A small robot looks for walls with an infrared emitter and a receiver side by side behind a white plastic skin, and stray light between them would blind it, so something must keep their two paths apart all the way out. Measured forward from the circuit board's face, the two 3 mm lenses stand 6 mm apart, with 3.8 mm flanges that start at 5.6 mm and tips at 10.8 mm; the skin has a 4.2 mm hole before each, its outside lies at 13.9 mm, but falls back to about 13.2 mm at the holes' upper edges, where a recess for the USB plug begins, and a rib between the holes offers a rest at 10.4 mm. The piece goes in before the board, which then shuts it in, and 60,000 a year are wanted.

Infrared light must not pass through the piece itself, so it is black, coloured with carbon black because many black dyes let infrared through, and injection moulded in PP with walls thick enough to stay opaque.

- **Body:** a rounded block, 12.2 × 6.2 mm at its foot, fills the 10.4 mm between board and rest. Board and shell trap it, so it needs no fastening.
- **Sleeves:** two 4 mm tubes go on through the skin's holes and end flush with the outside. If they stopped short, light could enter the white skin at the hole's edge and cross over. The recess takes about 0.5 mm off their tops, yet the piece also fits upside down, and then they stop about 0.5 mm short at the bottom. So its foot, which faces whoever puts it in, has a mark for the upper side: a dot 1 mm wide and 0.3 mm deep, midway between the bores and 2.2 mm above their centres. The dot goes toward the USB plug's recess.
- **Bores:** each is stepped: about 4 mm for the flange, 3.2 mm round the lens, then 2.5 mm out to the skin. Between the lenses 2.8 mm of black plastic remains. The steps all narrow outward, so two plain core pins draw out at the foot.
- **Entry:** a small lead-in at the foot helps the board's lenses find their bores.

The model, in CadQuery:

```python
"""Sensor baffle. Black; its two sleeves come out flush with the skin, so that no light strays through the white shell.
The piece stands on the board's face, with Z forward and Y up. The skin, and all sizes named _Y, are measured from the wheels' axle, 10.1 behind that face, with the front toward -Y."""

import math
import cadquery as cq

DRAFT = 1.0
RIB_DRAFT = 0.6
PLAY = 0.1  # a side, round what a pocket locates
LEAD_IN = 0.3
WAIST_R, FLARE_X = 24, 6.5
RECESS_Y, RECESS_LOW = -16, 7.2
RECESS_RAMP = 35  # slope of its lower wall
RECESS_BLEND = 1.5
EYE_D, EYE_X = 4, 3
BOARD_FRONT_Y = -10.1
LENS_D = 3
LENS_FLANGE_D = 3.8
LENS_Y = -15.7
BAFFLE_Y, BAFFLE_H, BAFFLE_DRAFT, PUPIL_D = -20.5, 6.2, 1.5, 2.5
MARK_D, MARK_DEPTH, MARK_RISE = 1, 0.3, 2.2  # the dot in the foot, and its height above the bores' centres


def tan(angle):
    return math.tan(math.radians(angle))


def turned(points):
    """A solid about Z from its outline of (radius, height)."""
    return cq.Workplane("XZ").polyline(points).close().revolve(360, (0, 0, 0), (0, 1, 0))


def front_skin():
    """The body's waist, solid, with the ramp of the recess that takes the USB plug's moulding."""
    axle = cq.Workplane("YZ", origin=(-FLARE_X, 0, BOARD_FRONT_Y))
    front = WAIST_R + 1
    ramp_end = RECESS_LOW - (front + RECESS_Y) * tan(RECESS_RAMP)
    recess = (
        axle.polyline([(RECESS_LOW, -RECESS_Y), (front, -RECESS_Y), (front, front), (ramp_end, front)])
        .close()
        .extrude(2 * FLARE_X)
    )
    skin = axle.circle(WAIST_R).extrude(2 * FLARE_X).cut(recess)
    return skin.edges("|X").edges(">Z").fillet(RECESS_BLEND)


length, step = BOARD_FRONT_Y - BAFFLE_Y, BOARD_FRONT_Y - LENS_Y + 1 + PLAY
wide, bore, pupil, end = LENS_FLANGE_D / 2 + PLAY, LENS_D / 2 + PLAY, PUPIL_D / 2, WAIST_R + BOARD_FRONT_Y + 1
foot = wide + step * tan(RIB_DRAFT)

sleeves = (
    cq.Workplane("XY", origin=(0, 0, length))
    .pushPoints([(-EYE_X, 0), (EYE_X, 0)])
    .circle(EYE_D / 2)
    .extrude(end - length, taper=RIB_DRAFT)
)
passage = turned([(0, 0), (foot + LEAD_IN, 0), (foot, LEAD_IN), (wide, step), (bore + 0.05, step + LEAD_IN), (bore, length - 0.5), (pupil, length),
                  (pupil - (end - length) * tan(RIB_DRAFT), end), (0, end)])
# A dot marks the upper side, where the recess shortens the sleeves
mark = cq.Workplane("XY").center(0, MARK_RISE).circle(MARK_D / 2).extrude(MARK_DEPTH, taper=DRAFT)

baffle = (
    cq.Workplane("XY")
    .slot2D(2 * EYE_X + BAFFLE_H, BAFFLE_H)
    .extrude(length, taper=BAFFLE_DRAFT)
    .union(sleeves)
    .intersect(front_skin())
    .cut(passage.translate((-EYE_X, 0, 0)))
    .cut(passage.translate((EYE_X, 0, 0)))
    .cut(mark)
)

result = baffle
```
